A control cabinet hangs on the front wall of a turntable's frame. I need the piece that goes between wall and cabinet at each of the four fixing points, so 240 a year.

From the middle of the cabinet's back the points lie at ±110 across and ±160 up and down. The upper two are 25 below the wall's top edge. The wall is 20 mm steel plate and is not to be drilled.

The cabinet's back is 2 mm sheet with 10 mm holes. M8 x 16 bolts come through it from inside, each with a 0.8 toothed washer. Cabinet and contents weigh about 20 kg, with the centre of gravity some 110 in front of the back. The cabinet's protective earth also reaches the frame through these points.

The shop air carries spatter and grinding dust.

A round boss with an M8 thread, welded to the wall, gives the bolt its hold without a hole in the frame. It also makes a steel path for the earth, from the bolt through the thread. The bosses are painted with the welded frame, so their threads are plugged before painting and stay bare.

The length is 20. The bolt reaches 16 - 2 - 0.8 = 13.2 into it, so it cannot touch the wall.

The diameter is 40. That leaves 16 of steel between the thread and the weld round the rim, and a broad face for the thin sheet to bear on. At the upper points 5 remains to the wall's top edge for the weld.

The load is small: 196 N x 130 / 320 = 80 N of pull, shared by the upper two.

Bosses are turned from S235 bar, which welds to the frame without trouble. Each is faced, drilled, tapped through, chamfered by 1 at the cabinet's end and parted off.

CAD program (build123d, mm):

```python
"""Cabinet boss."""

from build123d import *

BOSS_D = 40
BOSS_L = 20
Z = Vector(0, 0, 1)
ORIGIN = (0, 0, 0)
ADD = Mode.ADD


def rounded(points, plane=Plane.XY):
    """An outline whose corners may have a radius as their third number."""
    with BuildSketch(plane) as sketch:
        Polygon(*[p[:2] for p in points], align=None)
        for x, y, *radius in points:
            if radius:
                fillet(sketch.vertices().sort_by_distance((x, y, 0))[0], *radius)
    return sketch.sketch


def turned(profile, point=ORIGIN, along=Z, mode=ADD):
    """Revolves a profile of (diameter, height) corners, rounded where they have a third number."""
    frame = Plane(origin=point, z_dir=along)
    section = rounded([(d / 2, *rest) for d, *rest in profile], Plane(origin=point, x_dir=frame.x_dir, z_dir=-frame.y_dir))
    return revolve(section, Axis(point, along), mode=mode)


with BuildPart() as boss:
    turned([(8, 0), (BOSS_D, 0), (BOSS_D, BOSS_L - 1), (BOSS_D - 2, BOSS_L), (8, BOSS_L)])  # M8

result = boss.part
```
